The front window of a clear document pocket also forms its mouth: the user lifts its free top edge and slides the paper in behind it.

Heights are from the lower edge of the seam that holds the window.

- The seam is 2 mm wide and runs up both sides and along the bottom. Its outer outline is 226 mm wide, with 3 mm corner radii. The window should fill its whole width.
- It is joined by high-frequency welding to a soft PVC edging and a PVC back film.
- Paper stands on the seam at 2 mm, and its tallest size ends at 299 mm. It must stay covered.
- The edging's top lip begins at 312 mm. Fingers and paper need at least 6 mm below it.
- The pocket is bowed by hand at times, and wiped with mild detergent.
- Mass: at most 12 g. 500,000 a year.

The weld settles the material: clear PVC fuses with the edging and the back film under high frequency, where polypropylene would not.

The film is 226 mm wide, so it runs through the full 2 mm of seam on each side. Its height of 304 mm ends 5 mm above the tallest paper and 8 mm below the edging's lip, so the sheet is covered and the mouth stays open.

At 0.11 mm thick it weighs 226 x 304 x 0.11 x 0.00135 = 10 g, and it bends easily when the edge is lifted. A 0.2 mm film would weigh 19 g.

It is a plain rectangle, cut on a steel-rule die. All four corners have the seam's 3 mm radius, which also leaves no sharp points at the free edge. That edge is straight, without a thumb notch.

CAD program (FreeCAD, mm):

```python
"""Short film: the pocket's front window. The origin is at the middle of its back face; the seam's lower edge is at y = -152."""

import FreeCAD as App
import Part
from FreeCAD import Vector

POCKET_W, POCKET_H, CORNER_R = 232, 322, 4.5
BEAD = 3
FILM_T, MOUTH = 0.11, 12
FRAME_W, FRAME_H = POCKET_W - BEAD, POCKET_H - BEAD  # between centre lines of the edging's round rim, which is BEAD thick
FILM_W, FILM_H, FILM_R = FRAME_W - BEAD, FRAME_H - BEAD, CORNER_R - BEAD / 2  # the seam's outer outline, up to that rim
height = FILM_H - MOUTH

film = Part.makeBox(FILM_W, height, FILM_T, Vector(-FILM_W / 2, -height / 2, 0))
corners = [e for e in film.Edges if abs(e.tangentAt(e.FirstParameter).z) > 0.99]
film = film.makeFillet(FILM_R, corners)

result = film
Part.show(result)
```
